Each drive wheel of a small robot sits on a swing arm, which two coil springs press down. This part holds the top of one spring and limits how far the wheel can rise. Heights are from the deck's top face, on the post's axis.

- Deck: 3 mm steel with a 3.4 mm hole; an M3 x 10 screw comes from below.
- Swing arm: 3 mm sheet with a 7.4 mm hole round the post. At rest it lies from 2.5 to 5.5 mm. It tilts by up to 2° each way, which shifts the hole by about 0.5 mm.
- The arm must stop after rising 2 mm here.
- Spring: 12 mm outside, 10.2 mm inside, 46 mm free. It stands on the arm and is held at 24 mm, where it pushes with 11.5 N.
- Worst load: the whole robot resting on one wheel pushes the post up with 73 N in all, spring included.
- 120 a year.

One stepped pin does three jobs, with its diameters rising from the deck upward: 6, 9.5 and 14 mm. The lathe can then cut, drill and tap it from the small end and part it off behind the cap, all in one chucking.

The 6 mm stem leaves 0.7 mm all round in the arm's hole, more than the 0.5 mm shift. At 7.5 mm the post steps out to 9.5 mm. That is 2 mm above the resting arm and wider than its hole, so the step is the stop. The same 9.5 mm guides the spring with 0.35 mm to spare on each side. The 14 mm cap begins at 29.5 mm, which sets the spring to 24 mm.

Aluminium 6061-T6 is enough. The tilted arm meets the step at its outer edge, up to 4.75 mm off the axis, so the load bends the stem as well as pulling it. On the stem's ring round the thread (21 mm², section modulus 19.9 mm³), 73 N gives 3.4 MPa of pull and 17.4 MPa of bending: about 21 MPa in all, against a yield of at least 240 MPa. The M3 thread is 8 mm deep and takes 7 mm of screw. The fitter presses the cap down by hand to start it.

The part in FreeCAD (millimetres):

```python
"""Spring post. Stands on the deck, through the swing arm. Its cap seats the spring, and the step under its guide ends the wheel's rise."""

import FreeCAD as App
import Part
from FreeCAD import Vector

THICK = 3.04
SWING_DROOP, SWING_BUMP = 2.5, 2  # gaps under the swing arm and over it
SPRING_FITTED = 24
SPRING_STEM = 6
SPRING_GUIDE = 9.5
SPRING_CAP = 14
SPRING_CAP_T = 2
SPRING_THREAD = 8
SPRING_SEAT = SWING_DROOP + THICK  # above the deck
UP = Vector(0, 0, 1)


def turned(points):
    """Revolves a half section of radius and height about z."""
    corners = [Vector(r, 0, z) for r, z in points]
    face = Part.Face(Part.makePolygon(corners + corners[:1]))
    return face.revolve(Vector(0, 0, 0), UP, 360)


step, seat = SPRING_SEAT + SWING_BUMP, SPRING_SEAT + SPRING_FITTED
stem, guide, cap = SPRING_STEM / 2, SPRING_GUIDE / 2, SPRING_CAP / 2
post = turned([(0, 0), (stem - 0.3, 0), (stem, 0.3), (stem, step), (guide, step), (guide, seat), (cap, seat), (cap, seat + SPRING_CAP_T), (0, seat + SPRING_CAP_T)])
post = post.cut(Part.makeCylinder(3 / 2, SPRING_THREAD))
post = post.cut(Part.makeCylinder(2.5 / 2, SPRING_THREAD + 2))

result = post.removeSplitter()
Part.show(result)
```
